Fix a gear motor, 25 mm in diameter and 52 mm long, to the steel base of a bench instrument, with its shaft level, 15.5 mm above the base and square to the travel of the drawer that it drives. The motor's face has a boss of 7 mm, 2.5 mm high, and two M3 threads 17 mm apart at shaft height; measured from that face, a pinion of 24 mm diameter runs up to 15.5 mm out, the base has M3 threads 20.5 mm out and 8 mm either side of the shaft, and a block stands 28.5 mm out. The drawer's underside passes 31 mm above the base; a plate at its rear end hangs to 8.5 mm above the base and stops 16 mm behind the shaft when the drawer is open. The drawer's rack loads the pinion with 18 N either way along the travel, 26.7 mm above the base; 800 a year, indoors.

An upright face on a flat base calls for a simple angle, so this is one bend in 1.5 mm galvanised steel, laser cut. Inside the housing it needs no paint.

The upright is 26 mm wide and ends 26.5 mm above the base, 4.5 mm under the drawer. The plate at the drawer's rear end stops 3 mm behind it. A 7.2 mm hole fits over the motor's boss and centres it, and the two screws beside it only clamp.

The foot runs out under the pinion and not under the motor, whose body would cover the screws. It passes 2 mm below the teeth. The base screws lie beyond the pinion, where a driver reaches them from above, and the foot ends 3 mm short of the block.

The rack's force runs parallel to the upright, the direction in which sheet is stiff. It tries to tip the bracket along the drawer's travel, and the screws, 16 mm apart, hold it with at most 18 x 26.7 / 16 = 30 N.

The part in build123d (millimetres):

```python
"""Motor bracket, in the instrument's coordinates: the motor's face is at x = 18.5, its shaft at y = -80 and the base's top at z = 13; the front is toward -y."""

from build123d import *

FLOOR = 8
THIN = 1
SHEET = 1.5
BASE_T = 4
DECK = FLOOR + THIN + BASE_T
TRAY_Z = 44
MODULE = 1
TEETH = 22
MESH_PLAY = 0.2
RACK_BACK = 3
DRIVE_X, DRIVE_Y, DRIVE_Z, DRIVE_HOLES = 18.5, -80, TRAY_Z - RACK_BACK - MODULE * (1.25 + TEETH / 2) - MESH_PLAY, 17
DRIVE_SCREWS = [(39, DRIVE_Y + s * 8) for s in (-1, 1)]
CLEAR = {3: 3.4, 4: 4.5, 5: 5.5, 6: 6.6}


def across(y):
    """The upright plane at y: a sketch on it is in x and z, and its normal points to the front."""
    return Plane.XZ.offset(-y)


def pair(pitch, at=(0, 0)):
    return [(at[0] + i * pitch / 2, at[1]) for i in (-1, 1)]


def folded(plane, points, thickness, length):
    """Sheet along a centre line, bent to an inside radius of one thickness."""
    with BuildPart() as sheet:
        with BuildSketch(plane):
            with BuildLine():
                FilletPolyline(*points, radius=1.5 * thickness)
            trace(line_width=thickness)
        extrude(amount=length, dir=plane.z_dir)
    return sheet.part


x, z = DRIVE_X + SHEET / 2, DECK + SHEET / 2
with BuildPart() as bracket:
    add(folded(across(DRIVE_Y + 13), [(x, DRIVE_Z + 11), (x, z), (DRIVE_SCREWS[0][0] + 5, z)], SHEET, 26))
    with Locations(Plane.YZ.offset(x) * Pos(DRIVE_Y, DRIVE_Z)):
        Hole(3.6, SHEET)
        with Locations(pair(DRIVE_HOLES)):
            Hole(CLEAR[3] / 2, SHEET)
    with Locations([(*p, z) for p in DRIVE_SCREWS]):
        Hole(CLEAR[3] / 2, SHEET)

result = bracket.part
```
